Two strap rings hang on every camera and would scratch its paint, so each gets a guard between ring and body: 400,000 a year. The ring is a triangle of two turns of 1.1 mm steel wire, 1.2 apart between centres; in mm from the centre of its bend in the camera's lug, the centre lines of its sides would meet at (0, -4.4), (8, 9.5) and (-8, 9.5), with 2.2 bends. The turns climb as they go round, so that 9.1 from the lug's corner the middle of the pair lies 0.24 high on the right side and 0.96 on the left. The wire begins on the left side, 5.6 from the lug's corner and 0.74 low, and ends on the same side, 7.2 from that corner. The guard must go on by hand after the ring is fitted, leave the lug's end free to swing, and stand sweat.

Acetal is smooth against paint, tough in thin hooks and indifferent to sweat. The guard is injection moulded in one piece.

A flat frame, 1.1 mm thick and 2.5 mm wide, follows the ring and stands 0.65 mm outside the wire, with its outer edge on the body's side rounded by 0.6 mm. It is left open toward the lug.

Two clips, 6.4 mm long, wrap round the sides, each at the height of its own pair of turns. Their hooks reach 0.75 mm over the wire. The guard can't be laid on nearer the lug and drawn outward, since the left clip ends only 0.3 mm from the lower end of the wire and would run into it. It is pressed on straight from the body's side, and the sloped tops of the hooks spread the frame by bending its far side. This is 2.5 mm wide and 8.4 mm long between its bends, and the hooks have a lever of about 5 mm on it. Each of its ends turns by 0.75 / 5 = 0.15 rad, which strains its edges by 0.15 x 2.5 / 8.4 = 4.5%; acetal bears about 6% in a snap that is made once. With a modulus of 2700 N/mm² the spreading takes about 28 N at each hook, which two thumbs can give. How well it stays there in use is to be tested.

Windows in the frame under the hooks let the core reach them, so the tool needs no slides.

The part in CadQuery (millimetres):

```python
"""Ring guard. A frame that follows the ring and keeps it off the paint; two clips wrap round its sides."""

import math
import cadquery as cq

WIRE, RING_SIDE, RING_BEND, RING_RISE = 1.1, 16, 2.2, 0.4
GUARD_T, CLIP_L, CLIP_HOOK = 1.1, 6.4, 0.75
ALL = (-200, 200)


def polar(r, angle):
    return r * math.cos(math.radians(angle)), r * math.sin(math.radians(angle))


def outline(corners):
    """A sketch from corners (x, y, radius) that run anticlockwise."""
    points = [c[:2] for c in corners]
    sketch = cq.Sketch().polygon(points + points[:1])
    for x, y, *radius in corners:
        if radius:
            corner = cq.selectors.NearestToPointSelector((x, y, 0))
            sketch = sketch.reset().vertices(corner).fillet(radius[0])
    return sketch.reset()


def block(xs, ys, zs):
    (x0, x1), (y0, y1), (z0, z1) = sorted(xs), sorted(ys), sorted(zs)
    return cq.Workplane("XY").box(x1 - x0, y1 - y0, z1 - z0, centered=False).translate((x0, y0, z0))


def ring_bends():
    """The centres of the ring's bends. A ring's origin is the centre of its bend in the eye."""
    side = RING_SIDE - 2 * RING_BEND * math.sqrt(3)
    return [(0, 0), polar(side, 60), polar(side, 120)]


GUARD_CLIPS = [
    (
        cq.Location((0, -2 * RING_BEND, 0), (0, 0, 1), angle) * cq.Location((0, 0.57 * RING_SIDE, 0)),
        sign,
        RING_RISE * s,
    )
    for angle, sign, s in ((-30, 1, 0.6), (30, -1, 2.4))
]
GUARD_FLOOR = GUARD_CLIPS[0][2] - 1.25

low, hook, half = GUARD_FLOOR, WIRE / 2 - CLIP_HOOK, CLIP_L / 2


def plate(inset):
    """A plate with the ring's outline, moved in by inset."""
    return (
        cq.Workplane("XY", origin=(0, 0, low - GUARD_T))
        .polyline(ring_bends())
        .close()
        .offset2D(RING_BEND - inset)
        .extrude(GUARD_T)
    )


# frame
guard = plate(-1.2).faces("<Z").edges().fillet(0.6).cut(plate(1.3)).cut(block(ALL, (-9, 1.9), ALL))

# clips
for at, sign, z in GUARD_CLIPS:
    section = [
        (0, low - GUARD_T),
        (1.85, low - GUARD_T, 0.9),
        (1.8, z + 2.5, 1.1),
        (hook + 0.4, z + 2.5, 0.5),
        (hook, z + 1.6),
        (hook, z + 1.2),
        (0.65, z + 1.2),
        (0.65, z - 1.25),
        (-0.8, z - 1.25),
        (-0.8, low - 0.5),
    ]
    side_view = [
        (-half, low - GUARD_T, 0.8),
        (half, low - GUARD_T, 0.8),
        (half, low),
        (half - 0.8, z + 2.6, 1.4),
        (0.8 - half, z + 2.6, 1.4),
        (-half, low),
    ]
    section = [(sign * u, *rest) for u, *rest in section][::sign]
    side = cq.Workplane("YZ", origin=(-3, 0, 0)).placeSketch(outline(side_view)).extrude(6)
    clip = cq.Workplane("XZ", origin=(0, half, 0)).placeSketch(outline(section)).extrude(CLIP_L).intersect(side)
    for end in (-1, 1):
        clip = clip.cut(block((-sign, sign * 0.65), (end * (half - 1.2), end * half), (z, 9)))
    window = block((sign * hook, sign * 0.65), (1.2 - half, half - 1.2), (-4, z + 1.2))
    guard = guard.union(clip.val().moved(at)).cut(window.val().moved(at))

result = guard
```
